This gearwheel takes the motor's torque in a robot's elbow drive and passes it to a pinion shaft. Sixty a year.

The motor pinion has 23 teeth of module 1.25 and a profile shift of +0.2, at 65 mm centres. It is 20 mm long. The wheel needs 81 teeth.

The shaft's seat is 30.045 mm in diameter and 15 mm long, with a key 8 mm wide whose top stands 18 mm from the axis. The shaft floats 2 mm each way in service and takes the wheel along.

Axially there are 21 mm between the next wheel and the housing's floor, and the float has to fit in as well. The round room has a radius of 54 mm.

Torque is 90 Nm rated and 178 Nm at the peak, in both directions, at 120 rpm in oil. Our shop hardens gears but cannot grind their teeth.

Of the 21 mm, the float uses 4. A wheel 15 mm wide leaves 1 mm at either end of its travel and stays within the 20 mm pinion throughout.

At the peak the teeth carry 178 / 0.0506 = 3,500 N, which with a load factor of 1.25 makes roughly 1,500 MPa on the flanks. That calls for a hard case, so the wheel is turned from 16MnCr5, hobbed and case-hardened. A shift of −0.2 answers the pinion's and keeps the 65 mm centres. The tip diameter becomes 103.25 mm, 2.4 mm clear of the room's wall.

It is a plain disc without hub or web. The seat is as long as the teeth are wide, and at 0.9 kg and 120 rpm there is little to gain from thinning it.

The 30 mm bore is shrunk onto the seat, and the broached keyway secures it against slipping under reversals. Hardening distorts the wheel, so the bore is ground last, true to the teeth.

The model, in CadQuery:

```python
"""Elbow intermediate wheel."""

import math
import cadquery as cq

EDGE_BREAK = 0.5
FLOAT = 2

# Places are measured along the axle, from its outer end.
bearing = (80, 110, 20)  # outer taper roller bearing: bore, outside, width
bearing_at = 21
flange = (94, 8)  # diameter, thickness
slow = (2, 19, 78, 30)  # module, pinion teeth, wheel teeth, width
fast = (1.25, 23, 81, 15)
seat = (30, 0.045, 15, 0)  # of the intermediate wheel, which is shrunk on: diameter, interference, length, hub
key = (8, 7, 12, 4)  # DIN 6885 A, in that seat: width, height, length, depth in the shaft
shift = 0.2

wheel_at = bearing_at + bearing[2] + flange[1]
fast_at = wheel_at + slow[3] + FLOAT + 1
keyway_top = seat[0] / 2 - key[3] + key[1] + 0.3


def polar(radius, angle):
    return (radius * math.cos(math.radians(angle)), radius * math.sin(math.radians(angle)))


def tooth_flank(module, teeth, shift, backlash):
    """Radius and half angle of an involute tooth at 20 degrees, from root to tip."""
    pitch, angle = module * teeth / 2, math.radians(20)
    base, root, tip = pitch * math.cos(angle), pitch - module * (1.25 - shift), pitch + module * (1 + shift)
    half = (module * (math.pi / 2 + 2 * shift * math.tan(angle)) - backlash) / (2 * pitch) + math.tan(angle) - angle
    radii = [root + (tip - root) * part for part in (0, 0.4, 1)]
    return [(r, math.degrees(half - math.tan(math.acos(base / r)) + math.acos(base / r))) for r in radii]


def backlash(module):
    """How much thinner a plain tooth is cut."""
    return 0.04 * module


def tip_d(module, teeth, shift=0):
    return module * (teeth + 2 + 2 * shift)


def tooth_gap(module, teeth, shift, start, width):
    sides = tooth_flank(module, teeth, shift, backlash(module))
    flank = [polar(r, half) for r, half in sides]
    other = [polar(r, 360 / teeth - half) for r, half in sides]
    beyond = [tuple(b + (b - a) / 2 for a, b in zip(*side[-2:])) for side in (flank, other)]
    return (
        cq.Workplane("XY", origin=(0, 0, start))
        .moveTo(*flank[0])
        .threePointArc(flank[1], flank[2])
        .lineTo(*beyond[0])
        .lineTo(*beyond[1])
        .lineTo(*other[2])
        .threePointArc(other[1], other[0])
        .close()
        .extrude(width)
    )


module, teeth, width = fast[0], fast[2], fast[3]

wheel = (
    cq.Workplane("XY", origin=(0, 0, fast_at))
    .circle(tip_d(module, teeth, -shift) / 2)
    .circle(seat[0] / 2)
    .extrude(width)
    .edges("%CIRCLE")
    .chamfer(EDGE_BREAK)
)

keyway = cq.Workplane("XY", origin=(0, 0, fast_at)).box(
    keyway_top, key[0], width + FLOAT + 1, centered=(False, True, False)
)

gap = tooth_gap(module, teeth, -shift, fast_at, width).val()
gaps = cq.Workplane("XY").polarArray(0, 0, 360, teeth).eachpoint(lambda loc: gap.moved(loc))

result = wheel.cut(keyway).cut(gaps, clean=False)
```
